A drone's camera pod nods from level to straight down. Design the bracket that hangs it under the nose. Datum: middle of the tilt axis, x along it, y toward the tail, z up.

The nose's underside is flat at z 12.4, with 2 mm clearance holes at x ±16.5, y 6.6 for 1.7 mm screws from above. The pod is 27 mm wide, with a 5.65 mm bore in each end, and its two halves close round whatever sits in those bores. Behind the axis it is a drum of 8.5 mm radius.

The servo rides inside the pod, where its case ends at x -11.6. Its 3 mm output has a flat 1.2 mm off the axis, ends at x -15 and takes a 1.4 mm screw in its end. That output must be held still, so that the pod turns. Torque peaks at 30 mN·m. Decorative caps will later close the outer ends. 60,000 a year.

The bracket has to be both the pod's bearing and the fixed anchor for its servo. I make it one ABS moulding: two round cheeks joined by a bridge.

Each cheek starts at x ±13.8, which leaves 0.3 mm beside the pod, and carries a 5.4 mm trunnion for the pod's bore. Because the pod closes round them, the trunnions need no separate pins.

The trunnion at -x has a flatted bore that keys the servo's output. Behind it a 1.2 mm web takes the screw, which draws the output home. The same bore runs through the other trunnion.

This bore has the output's own size, 3.00 mm with its flat 1.20 mm off the axis, a light push fit that the screw pulls home. An easy fit wouldn't hold the output still: in a 3.15 mm bore with its flat 1.275 mm off the axis, once a knock beats the screw's grip, the output can turn 5° or more either way before the flat stops it.

The cheeks are hollow from outside, which keeps the walls even and gives the screwdriver access. Each hollow needs a slide in the mould.

The bridge stands 6.6 mm behind the axis and is cut out to z 10.4, so the drum clears it by 3 mm. Its two legs hold 6.5 mm deep pilots for the screws from above.

The part in FreeCAD (millimetres):

```python
"""Camera cradle. Two hollow cheeks with trunnions, hung from a bridge; the origin is on the tilt axis."""

import math
import FreeCAD as App
import Part
from FreeCAD import Vector

WALL = 1.2
DRAFT = 1.0
RIB_DRAFT = 0.8
SHUT_OFF = 3  # lean of the side of the horn screw's seat
SIDES = (1, -1)
CHIN_Z = 34.4
PILOT = 1.35
BOSS = 3.8
SMALL_CLEAR = 1.7
TILT_Z = 22
OUTPUT_D, OUTPUT_FLAT, OUTPUT_END, OUTPUT_PLAY = 3, 1.2, -15, 0  # a light push fit, so that the output can't turn
TRUNNION_D, TRUNNION_X = 5.4, 11.8
CHEEK_X = (13.8, 19)
CHEEK_R = 8.3
CRADLE_SCREW = (16.5, 6.6)


def slope(angle):
    return math.tan(math.radians(angle))


def outline(corners, z=0):
    """A closed wire through (x, y) or (x, y, corner radius)."""
    points, turns = [Vector(c[0], c[1], z) for c in corners], []
    for k, (point, corner) in enumerate(zip(points, corners)):
        if any(corner[2:]):
            back, on = (points[k - 1] - point).normalize(), (points[(k + 1) % len(points)] - point).normalize()
            half, r = back.getAngle(on) / 2, corner[2]
            middle = (back + on).normalize()
            turns.append([point + back * (r / math.tan(half)), point + middle * (r / math.sin(half) - r), point + on * (r / math.tan(half))])
        else:
            turns.append([point])
    edges = []
    for turn, following in zip(turns, [*turns[1:], turns[0]]):
        if len(turn) == 3:
            edges.append(Part.Arc(*turn).toShape())
        edges.append(Part.LineSegment(turn[-1], following[0]).toShape())
    return Part.Wire(edges)


def rectangle(x0, x1, y0, y1, r=0):
    return [(x1, y0, r), (x1, y1, r), (x0, y1, r), (x0, y0, r)]


def block(x0, x1, y0, y1, root, tip, draft=RIB_DRAFT, r=0):
    """A rectangle drawn up along z, narrowing from root to tip. It has its true size at the tip."""
    grow = (tip - root) * slope(draft)
    wide = rectangle(x0 - grow, x1 + grow, y0 - grow, y1 + grow, r + grow if r else 0)
    return Part.makeLoft([outline(wide, root), outline(rectangle(x0, x1, y0, y1, r), tip)], True, True)


def post(d, root, tip, draft=RIB_DRAFT):
    """A round boss or core pin from root to tip, d across at its tip."""
    axis = tip - root
    return Part.makeCone(d / 2 + axis.Length * slope(draft), d / 2, axis.Length, root, axis)


def pilot(x, y, mouth, floor, d=PILOT):
    """The drafted, cored hole for a tapping screw."""
    return post(d - 2 * (abs(floor - mouth) - 2) * slope(RIB_DRAFT), Vector(x, y, mouth), Vector(x, y, floor))


def flatted(x0, x1, play=0):
    """The servo's output section along x."""
    flat = OUTPUT_FLAT + play / 2
    shaft = Part.makeCylinder((OUTPUT_D + play) / 2, x1 - x0, Vector(x0, 0, 0), Vector(1, 0, 0))
    return shaft.cut(Part.makeBox(x1 - x0, 6, 3 - flat, Vector(x0, -3, flat)))


def cheek_rooms(reach=CHEEK_X[1] + 1):
    """The left cheek's hollow with the flatted bore through both trunnions, and the right one's with the seat of the horn screw."""
    floor, seat = CHEEK_X[0] + WALL + 0.2, OUTPUT_END - WALL
    left, right = (post(2 * (CHEEK_R - WALL - 0.2), Vector(side * reach, 0, 0), Vector(side * floor, 0, 0), DRAFT) for side in SIDES)
    horn_seat = post(TRUNNION_D, Vector(-floor, 0, 0), Vector(seat, 0, 0), SHUT_OFF)
    horn_screw = Part.makeCylinder(SMALL_CLEAR / 2, OUTPUT_END - seat + 1, Vector(seat - 1, 0, 0), Vector(1, 0, 0))
    return [left.fuse(flatted(OUTPUT_END, floor + 1, OUTPUT_PLAY)), right.cut(horn_seat).fuse(horn_screw)]


def cradle_arch():
    """The opening under the cradle's bridge."""
    return block(0.1 - CHEEK_X[0], CHEEK_X[0] - 0.1, CRADLE_SCREW[1] - 2.5, CRADLE_SCREW[1] + 2.5, -1, CHIN_Z - TILT_Z - 2)


inner, outer = CHEEK_X
x, y = CRADLE_SCREW
top = CHIN_Z - TILT_Z

profile = outline([(TRUNNION_X, 0), (outer, 0), (outer, CHEEK_R, 0.4), (inner + 0.3, CHEEK_R, 0.8), (inner, TRUNNION_D / 2), (TRUNNION_X, TRUNNION_D / 2, 0.3)])
cheek = Part.Face(profile).revolve(Vector(0, 0, 0), Vector(1, 0, 0), 360)
bridge = block(-x - BOSS / 2, x + BOSS / 2, y - 1.7, y + 1.7, 0, top, r=1).cut(cradle_arch())

cradle = cheek.multiFuse([cheek.mirror(Vector(0, 0, 0), Vector(1, 0, 0)), bridge]).removeSplitter()
for hollow in [*cheek_rooms(), *[pilot(side * x, y, top, top - 6.5) for side in SIDES]]:
    cradle = cradle.cut(hollow)

result = cradle.removeSplitter()
Part.show(result)
```
